Design the bumper that keeps a pool cleaner off steps and ladders, at least 140 mm out all round, and carries its dive float. The owner fits and removes it by hand.

Datum: the upper tube's axis and the hub's upper face.

- Fixed collar: two walls, 39 mm over their outsides, from 20 mm above the axis to 54 mm below, where latches can hook. Pockets take jaw ends 38 mm below the axis and up to 22.6 mm from the middle. Rests lie 26.1 mm under the face; ears just over it.
- A 13 × 4 mm strap passes 30 mm above the axis.
- Float: a tang 9 mm thick and 13 mm wide on a 6 mm pin, 138 mm above the axis and 21 mm up the tube. It swings 45° each way from the tube's direction. The pin's 4.5 mm split tip catches 22 mm from its head.

Loads: 30 N on the rim, or on the float 62 mm from its pin. Sun, chlorine. 40,000 a year.

Fitting by hand calls for latches that spring again and again, so I choose PP, stabilised against sun and chlorine, injection moulded in one piece.

Three arms at 120° carry a rim 310 mm across, which gives the stand-off on every side. The web is 4 mm thick and dished by 10 mm. Each side arm has one rib beneath. The top arm has two, 6 mm apart, because it also takes the float's knocks.

The hub is open at the bottom, so it drops over the tube. The tips of its jaws drop into the collar's pockets, and a latch from each jaw hooks 1.1 mm behind the collar's wall. A window 17 mm wide lets the strap through.

Two lugs, each 4.2 mm thick, hold the pin, and a boss on the far one takes its split tip. Sloping ribs between the lugs stop the float. They bear some 7 mm from the pin, so 30 N at 62 mm becomes about 270 N; each is therefore 4 mm thick.

The part in FreeCAD (millimetres):

```python
"""Hoop. z runs up the tube from the hub's upper face; +x is above the tube's axis."""

import math
import FreeCAD as App
import Part
from FreeCAD import Vector

DRAFT = 1
CORE_DRAFT = 0.6
WALL = 3
PLAY = 0.3
SLIP = 0.15
TUBE_RISE = 24
BODY_TOP = 133
HUB_AT, HUB_DEEP, HUB_FLAT_R, HOOP_R, HOOP_DISH = 163, 18, 40, 150, 10
RIM_R, RIM_Z, RIM_WIDE, RIM_THICK, RIM_LEAN = 151.5, 10.8, 12.5, 4.6, 60
TOP_ARM_EDGE = [(151, 8), (100, 10.5), (66, 14.5), (46, 21), (26, 35), (0, 48), (-20, 68), (-43, 98), (-69, 134)]
SIDE_ARM_EDGE = [(-81.5, 127), (-62, 87), (-49, 50), (-42, 27), (-36.6, 17)]
WINDOW_HALF, WINDOW_END, WINDOW_CORNER, HUB_CORNER = 8.5, 37, 6, 13
JAW_HALF, JAW_DEEP, JAW_FRONT, JAW_END = 19.65, 26, 20, 38
LATCH_AT, LATCH_TOP, LATCH_BOTTOM, LATCH_NOSE, HOOP_BARB = 54, 3, 12, 5, 1.1
LATCH_HOOK = 15  # degrees; a pull draws the latches in
ARM_THICK, ARM_RIB_THICK, ARM_RIB_ROOT, ARM_RIB_TIP = 4, 2.8, 14.5, 4.5
TOP_RIB_PITCH, TOP_RIB_ROOT, TOP_RIB_TIP = 6, 13, 6.5  # the top arm, which carries the dive float, has two ribs
PIN_AT = 184
PIN_RISE = 162
PIN_D = 6
PIN_SEAT = 2
PIN_TIP_D = 4.5
LUG_R, LUG_THICK, LUG_BOSS, LUG_BOSS_D, TANG_R, TANG_THICK = 9.5, 4.2, 4, 7.6, 6.5, 9
LUG_GAP = TANG_THICK + 2 * PLAY
LUG_SPAN = LUG_GAP + 2 * LUG_THICK
FLOAT_SWING, STOP_REACH, STOP_THICK, STOP_LAND = 90, 12, 4, 1.5


def tan(degrees):
    return math.tan(math.radians(degrees))


def polar(radius, degrees):
    return radius * math.cos(math.radians(degrees)), radius * math.sin(math.radians(degrees))


def closed(points):
    """The closed wire through some points."""
    return Part.makePolygon([*points, points[0]])


def arc_closed(points, crown):
    """The face of an open polygon whose ends are joined by an arc through the crown."""
    arc = Part.Arc(points[-1], crown, points[0]).toShape()
    return Part.Face(Part.Wire([*Part.makePolygon(points).Edges, arc]))


def outline(points):
    """The face of an (x, z) outline."""
    return Part.Face(closed([Vector(x, 0, z) for x, z in points]))


def thicken(face, half):
    """Extrudes a face in the XZ plane both ways."""
    return face.translated(Vector(0, -half, 0)).extrude(Vector(0, 2 * half, 0))


def oblong(z, x0, x1, half):
    return closed([Vector(x0, -half, z), Vector(x1, -half, z), Vector(x1, half, z), Vector(x0, half, z)])


def vee(nose, half_angle, length):
    """A wedge with a round nose, opening toward +x."""
    (x0, y0), (dx, dy) = polar(nose, 90 + half_angle), polar(length, half_angle)
    return arc_closed([Vector(x0, y0, 0), Vector(x0 + dx, y0 + dy, 0), Vector(x0 + dx, -y0 - dy, 0), Vector(x0, -y0, 0)],
                      Vector(-nose, 0, 0))


def tapered_block(x0, x1, half, z0, z1, draft=DRAFT):
    """A block of its stated size at z0 and smaller by the draft at z1."""
    less = abs(z1 - z0) * tan(draft)
    return Part.makeLoft([oblong(z0, x0, x1, half), oblong(z1, x0 + less, x1 - less, half - less)], True, True)


def turned(points):
    """The solid of a (radius, z) outline about the z axis."""
    return outline(points).revolve(Vector(0, 0, 0), Vector(0, 0, 1), 360)


HUB_HIGH = HUB_AT - BODY_TOP  # of the hub's upper face, over the collar's foot


def jaw_face(depth):
    """Half the width inside the hub's jaws, that far under its upper face; the collar's walls lean with them."""
    return JAW_HALF + depth * tan(0.5)


def jaw_back(depth):
    return JAW_HALF + WALL - depth * tan(0.5)


def dish(top, bottom):
    """A layer of the hoop's dished web, between two depths under its upper face."""
    line = [(0, 0), (HUB_FLAT_R, 0), (HOOP_R + 1.5, HOOP_DISH)]
    return [(r, z - top) for r, z in line] + [(r, z - bottom) for r, z in line[::-1]]


PIN_X, PIN_Z = PIN_RISE - TUBE_RISE, PIN_AT - HUB_AT
# z runs along the pin from under its head
PIN_FRAME = App.Placement(Vector(PIN_X, LUG_SPAN / 2, PIN_Z), App.Rotation(Vector(1, 0, 0), 90))
PIN_STEP, PIN_GRIP = LUG_THICK + LUG_GAP + PIN_SEAT, LUG_SPAN + LUG_BOSS
STOP_POCKET_AT = PIN_X + STOP_REACH - STOP_THICK


def pin_hole():
    """Stepped: the pin's solid shank lies in both lugs, its split tip in a boss on the far one."""
    near, far = PIN_D / 2 + 0.08, PIN_TIP_D / 2 + 0.08
    hole = turned([(0, -2), (near + 0.6, -2), (near + 0.6, -0.1), (near + 0.06, 0.5), (near - 0.02, PIN_STEP + 0.2),
                   (far + 0.03, PIN_STEP + 1.4), (far - 0.02, PIN_GRIP + 1), (0, PIN_GRIP + 1)])
    return hole.transformed(PIN_FRAME.toMatrix())


def float_bracket():
    """Two lugs for the float's pin, joined at their shoulders by two ribs whose sloping tops stop the float."""
    foot, half = HOOP_DISH - WALL - 0.2, LUG_SPAN / 2
    x, y = polar(LUG_R, 90 - FLOAT_SWING / 2)
    shoulder = PIN_Z + y - (STOP_REACH - x) * tan(FLOAT_SWING / 2)
    root = STOP_REACH + (shoulder - foot) * tan(CORE_DRAFT)
    profile = arc_closed([Vector(PIN_X - x, 0, PIN_Z + y), Vector(PIN_X - STOP_REACH, 0, shoulder), Vector(PIN_X - root, 0, foot - 2),
                          Vector(PIN_X + root, 0, foot), Vector(PIN_X + STOP_REACH, 0, shoulder), Vector(PIN_X + x, 0, PIN_Z + y)],
                         Vector(PIN_X, 0, PIN_Z + LUG_R))
    bracket = thicken(profile, half + 1)
    bracket = bracket.common(tapered_block(PIN_X - 20, PIN_X + 20, half + 0.1, foot - 3, PIN_Z + LUG_R + 1, 0.5))

    reach = (TANG_R + LUG_R * tan(CORE_DRAFT)) / polar(1, FLOAT_SWING / 2)[1]
    slope = [(x, PIN_Z - reach + x / tan(FLOAT_SWING / 2)) for x in (STOP_REACH - STOP_THICK, STOP_REACH - STOP_LAND)]
    side = [(slope[0][0] - 0.3, foot + 0.5), *slope, (20, slope[1][1]), (20, PIN_Z + 20)]
    gap = thicken(outline([(PIN_X + x, z) for x, z in side] + [(PIN_X - x, z) for x, z in side[::-1]]), half)
    gap = gap.common(tapered_block(PIN_X - 30, PIN_X + 30, LUG_GAP / 2 - 0.1, foot, PIN_Z + 20, -0.5))

    boss = vee(LUG_BOSS_D / 2, DRAFT, PIN_Z - foot)
    boss.Placement = App.Placement(Vector(PIN_X, 1 - half, PIN_Z),
                                   App.Rotation(Vector(0, 0, -1), Vector(1, 0, 0), Vector(0, -1, 0), "ZXY"))
    boss = boss.extrude(Vector(0, -LUG_BOSS - 2, 0))
    boss = boss.common(tapered_block(PIN_X - 20, PIN_X + 20, half + LUG_BOSS + 0.15, foot - 1, PIN_Z + LUG_R, CORE_DRAFT))
    return bracket.cut(gap).fuse(boss).removeSplitter()


def boss_pocket():
    """Cores the boss's foot out from below"""
    return tapered_block(-2.2, 2.2, 2.2, 0, PIN_Z - LUG_BOSS_D / 2 - 1).translated(Vector(PIN_X, -LUG_SPAN / 2 - 0.3, 0))


def stop_pocket():
    """Cores the outer stop's foot out from below, where it meets the rim"""
    return tapered_block(STOP_POCKET_AT, STOP_POCKET_AT + 2.4, LUG_GAP / 2 + 1.5, 0, HOOP_DISH - 1)


def arch(z, x0, x1, half, corner):
    """An oblong at a height, with round corners at its upper end."""
    inset = corner * (1 - math.sqrt(0.5))
    a, b, c = Vector(x0, -half, z), Vector(x1 - corner, -half, z), Vector(x1, corner - half, z)
    d, e, f = Vector(x1, half - corner, z), Vector(x1 - corner, half, z), Vector(x0, half, z)
    curves = [Part.LineSegment(a, b), Part.Arc(b, Vector(x1 - inset, inset - half, z), c), Part.LineSegment(c, d),
              Part.Arc(d, Vector(x1 - inset, half - inset, z), e), Part.LineSegment(e, f), Part.LineSegment(f, a)]
    return Part.Wire([curve.toShape() for curve in curves])


def hoop_jaw(side):
    """One side of the hub's skirt, and the latch that springs from its end. Spreading both latches by hand lets the hoop go"""
    def plan(points, depth):
        return closed([Vector(x, side * y, -depth) for x, y in points])

    def jaw(depth):
        face, back, less = jaw_face(depth), jaw_back(depth), depth * tan(0.5)
        return plan([(less - JAW_END, face), (JAW_FRONT - less, face), (JAW_FRONT - less, back), (less - JAW_END + 1.6, back),
                     (less - JAW_END, back - 0.8)], depth)

    def latch(depth):
        face, back, catch = jaw_face(depth), jaw_back(depth) - 0.1, -LATCH_AT + (HUB_HIGH - LATCH_BOTTOM - depth) * tan(0.5)
        crest, tip = face - SLIP - HOOP_BARB, -LATCH_AT - LATCH_NOSE + depth * tan(0.5)
        return plan([(3 - JAW_END, face), (catch - (face - crest) * tan(LATCH_HOOK), face), (catch, crest), (catch - 0.8, crest), (tip, face),
                     (tip, back - 1), (tip + 3, back - 0.5), (3 - JAW_END, back)], depth)

    wall = Part.makeLoft([jaw(1), jaw(JAW_DEEP)], True, True)
    return wall.fuse(Part.makeLoft([latch(LATCH_TOP), latch(LATCH_BOTTOM)], True, True)).removeSplitter()


def arm_rib(far, at_hub, at_tip):
    """A rib under an arm along +x, out to that radius, with its heights at both ends."""
    root, edge = ARM_RIB_THICK / 2, ARM_RIB_THICK / 2 - 0.25
    rows = ((JAW_HALF + 1, -2, JAW_DEEP - 3), (HUB_FLAT_R + 1, -2, at_hub), (far, HOOP_DISH - 2.5, at_tip))
    return Part.makeLoft([closed([Vector(x, -root, top), Vector(x, root, top), Vector(x, edge, top - high), Vector(x, -edge, top - high)])
                          for x, top, high in rows], True, True)


def bow_loft(face, grow):
    return Part.makeLoft([arch(-depth, JAW_FRONT - 4 + grow, WINDOW_END + 0.3 + face(depth) - JAW_HALF, face(depth), HUB_CORNER + grow)
                          for depth in (1, HUB_DEEP)], True, True)


# the skirt's closed end, round the strap's window
bow = bow_loft(jaw_back, WALL).cut(bow_loft(jaw_face, 0))

top_edge, side_edge = [[Vector(x, y, -5) for x, y in edge] for edge in (TOP_ARM_EDGE, SIDE_ARM_EDGE)]
low_top_edge, low_side_edge = [[Vector(x, -y, -5) for x, y in edge[::-1]] for edge in (TOP_ARM_EDGE, SIDE_ARM_EDGE)]
edges = [top_edge, side_edge, low_side_edge, low_top_edge]
sides = []
for edge, following in zip(edges, edges[1:] + edges[:1]):
    spline = Part.BSplineCurve()
    spline.interpolate(edge)
    sides += [spline.toShape(), Part.LineSegment(edge[-1], following[0]).toShape()]
arms = Part.Face(Part.Wire(sides)).extrude(Vector(0, 0, HOOP_DISH + 10))
arms = arms.common(turned(dish(0, ARM_THICK)))

rim_at = Vector(RIM_R, 0, RIM_Z)
(long_x, long_z), (short_x, short_z) = polar(RIM_WIDE / 2, RIM_LEAN), polar(RIM_THICK / 2, RIM_LEAN + 90)
ellipse = Part.Ellipse(rim_at + Vector(long_x, 0, long_z), rim_at + Vector(short_x, 0, short_z), rim_at)
rim = Part.Face(Part.Wire([ellipse.toShape()])).revolve(Vector(0, 0, 0), Vector(0, 0, 1), 360)
hoop = arms.fuse(rim)

# the way in for the collar, and the window for the strap
top_rib = arm_rib(STOP_POCKET_AT + 1, TOP_RIB_ROOT, TOP_RIB_TIP)
side_rib = arm_rib(HOOP_R - 1, ARM_RIB_ROOT, ARM_RIB_TIP)
ribs = [top_rib.translated(Vector(0, y, 0)) for y in (-TOP_RIB_PITCH / 2, TOP_RIB_PITCH / 2)]
ribs += [side_rib.rotated(Vector(0, 0, 0), Vector(0, 0, 1), angle) for angle in (120, 240)]
hub_room = Part.Face(arch(0, -60, WINDOW_END + 1.5, JAW_HALF + 1.5, HUB_CORNER)).extrude(Vector(0, 0, -JAW_DEEP))
ribs = [rib.cut(hub_room) for rib in ribs]

low = -ARM_THICK - 1
hoop = hoop.cut(Part.makeCylinder(JAW_HALF - SLIP, HOOP_DISH, Vector(0, 0, low)))
hoop = hoop.cut(Part.Face(oblong(low, -60, 0, JAW_HALF + 0.1)).extrude(Vector(0, 0, HOOP_DISH)))
hoop = hoop.cut(Part.Face(arch(low, 0, WINDOW_END, WINDOW_HALF, WINDOW_CORNER)).extrude(Vector(0, 0, HOOP_DISH)))

hoop = hoop.multiFuse([bow, hoop_jaw(1), hoop_jaw(-1), *ribs])
hoop = hoop.fuse(float_bracket()).removeSplitter()
for pocket in (pin_hole(), boss_pocket(), stop_pocket()):
    hoop = hoop.cut(pocket)

result = hoop
Part.show(result)
```
